A small indicator shows at a contactor's front whether its coil is on. It swings on a fixed stub, 1.8 mm in diameter and 1 mm long, that ends a wider post; the case wall lies 1.3 mm outside the post's shoulder. From the stub's axis, a sliding fork with a slot 1.8 mm wide starts 1.2 mm to the rear and moves 2.4 mm forward. The slot is open at the top and reaches from 4.6 to 7 mm below the axis, in a plate 0.1 to 1 mm inside the shoulder. The window is 3.5 mm high and 2.5 mm wide, centred 5.1 mm below the axis and 0.9 mm inside the shoulder; its pane begins 13.6 mm in front. The indicator must be out of sight with the coil off and behind the window with it on. Forces are slight. 300,000 a year.

The fork moves only 2.4 mm and the window is 3.5 mm high, so the movement has to be enlarged. A crank of 6 mm turns it into 2 x asin(1.2 / 6) = 23 degrees. The vane sits 12.6 mm from the pivot and so rises 4.1 mm, from just below the window to behind it.

The crank's pin is 1.6 mm thick, with 0.2 mm of play in the fork, and starts and ends level because the stroke is split evenly about the pivot.

The vane is 4.2 mm high and 3.3 mm wide, a little more than the window each way, and 1 mm thick. It reaches inwards from the flat lever to stand behind the window.

The lever is 1 mm thick and runs in the 1.3 mm between shoulder and wall, so it needs no clip. With the coil off, 0.25 mm of it shows at the window's edge, and from about 4 degrees above the vane's top shows too. Red PA6 V0 needs no print, but it leaves that red in sight with the coil off, which the brief forbids and which can pass for a coil that is on. So the flag is moulded in one piece in black PA6 V0, and only the vane's front face is printed, in an opaque red, from its foot to 1 mm below its top. With the coil off, the red ends 1.5 mm below the window's edge and stays hidden from in front and from up to about 25 degrees above; from steeper above it still comes into sight. What shows of the lever and the vane's top is black against the dark inside of the case. With the coil on, the red fills the window but for 0.65 mm of black at its top.

The model, in CadQuery:

```python
"""Flag. About its pivot, with the vane down.

Moulded in black; the vane's front face is printed red from its foot to 1 mm below its top.

X points forward, Y up, and Z inwards from the lever's inner face, 0.1 mm outside the post's shoulder.
PIVOT, WINDOW_Y, VANE_X, ARM_Z and FLAG_Z count from the case's own origin.
"""

from math import asin, atan2, degrees, hypot, sqrt
import cadquery as cq

PLAY = 0.2  # running clearance of moulded pieces
WALL = 1.2
RIB = 1
WINDOW_Y = 13.4
STROKE = 2.4
ARM_Z = (-5.7, -6.6)
PIVOT = (49.5, 18.5)
PIVOT_D = 1.8
CRANK = 6
CRANK_PIN_D = 1.6
CRANK_AT = (-STROKE / 2, -sqrt(CRANK**2 - (STROKE / 2) ** 2))
SWING = 2 * degrees(asin(STROKE / 2 / CRANK))
FLAG_Z, FLAG_T, VANE_X, VANE_H, VANE_W = -6.8, 1, 61, 4.2, 3.3


def arm(x, y):
    """A flat arm with round ends, from the pivot to (x, y)."""
    return (
        cq.Workplane("XY")
        .center(x / 2, y / 2)
        .slot2D(hypot(x, y) + 2 * WALL, 2 * WALL, degrees(atan2(y, x)))
        .extrude(-FLAG_T)
    )


# The vane and its arm are drawn with the vane upright, then swung down
vane = (VANE_X - PIVOT[0], WINDOW_Y - PIVOT[1])
blade = (
    cq.Workplane("XY", origin=(*vane, -FLAG_T))
    .rect(RIB, VANE_H)
    .extrude(VANE_W)
    .rotate((0, 0, 0), (0, 0, 1), -SWING)
)
vane_arm = arm(vane[0] * 0.9, vane[1] * 0.9).rotate((0, 0, 0), (0, 0, 1), -SWING)
crank_pin = (
    cq.Workplane("XY", origin=(*CRANK_AT, -FLAG_T))
    .circle(CRANK_PIN_D / 2)
    .extrude(FLAG_T + ARM_Z[0] - FLAG_Z)
)

flag = (
    cq.Workplane("XY")
    .circle(PIVOT_D / 2 + WALL)
    .extrude(-FLAG_T)
    .union(arm(*CRANK_AT))
    .union(vane_arm)
    .union(blade)
    .union(crank_pin)
    .moveTo(0, 0)
    .circle((PIVOT_D + PLAY) / 2)
    .cutThruAll()
)

result = flag
```
